Inside a robot's elbow, fine motor wires come out of the rear end of a thin aluminium tube and turn outwards. Right beside them spins a belt pulley, and this part must keep the wires off it.

Everything is round one axis; distances are forward from the tube's rear end. The tube is 42 mm outside and 40 mm inside, and turns slowly with the forearm. At its rear end the bore flares to 40.4 mm over the last 2 mm, and the outside is bevelled to 41.6 mm over the last 0.3 mm. The pulley's sleeve, 49 mm across, ends at 3.5 mm. The pulley begins at 4.5 mm, and its flange is 72 mm across. Both turn at up to 2,500 rpm and may not be touched. Behind the tube's end 20 mm is free, but the wires need most of it.

The wires shift and rub as the forearm turns ±190°, and the tube's cut edge must not reach them. The part goes on from behind, after the tube is in place. 2,000 a year.

The wires need a shield as wide as the pulley, carried by the slow tube. I turn a thin disc, 72 mm across and 4 long, from 6061 hollow bar. It is light, so a short seat can carry it.

The bore is 41.92 mm, which gives 0.08 mm of press on the tube over 2.4 mm of length: the seat is 2.7 mm long, and the tube's bevel takes 0.3 mm of it. A lip of 40.4 mm bore laps over the tube's end. It sets how far the disc goes on and covers the cut edge. The front face then stands 0.5 mm short of the spinning sleeve and 1.5 mm short of the pulley.

At the back only 1 mm stands out beyond the tube. From there the face slopes forward by 2 mm towards the rim, so the wires slide outwards over a smooth cone. Sharp corners at the mouth, where the wires bend outwards, and at the rim would chafe them, so I round them all to 0.5 mm. The lip's bore is only 0.3 mm long and the rounding takes 0.27 mm of it, so hardly more would fit.

The short press fit is the weak point. The force that pushes the disc off should be measured on the first pieces.

The part in CadQuery (millimetres):

```python
"""Liner collar. z runs forward along the axis; the rear end of the tube (the liner) is at z = 74.5."""

import cadquery as cq

J4_BELT_MIDDLE = 85
SLEEVE_END = J4_BELT_MIDDLE - 7
LINER_BORE = 40
LINER_SPIGOT = 42
LINER_REAR = SLEEVE_END - 3.5
CORNER_R = 0.5  # on the corners that the wires rub on
LINER_COLLAR = [(LINER_BORE + 2.5, LINER_REAR - 1), (46, LINER_REAR - 1), (71, SLEEVE_END - 2.5), (72, SLEEVE_END - 2), (72, SLEEVE_END - 0.5), (LINER_SPIGOT + 0.5, SLEEVE_END - 0.5),
                (LINER_SPIGOT - 0.08, SLEEVE_END - 0.8), (LINER_SPIGOT - 0.08, LINER_REAR), (LINER_BORE + 0.4, LINER_REAR), (LINER_BORE + 0.4, LINER_REAR - 0.3)]  # keeps the wrist leads off the J4 pulley


def half_section(profile):
    """The half section of a round piece, from its (diameter, height) corners."""
    points = [(d / 2, z) for d, z in profile]
    return cq.Sketch().polygon(points + points[:1])


section = (
    half_section(LINER_COLLAR)
    .vertices()
    .filter(lambda v: v.Y < LINER_REAR - 0.1 or v.X > LINER_SPIGOT / 2 + 1)  # of the mouth and the rim, not of the seat
    .fillet(CORNER_R)
    .reset()
)

result = cq.Workplane("XZ").placeSketch(section).revolve(360, (0, 0, 0), (0, 1, 0))
```
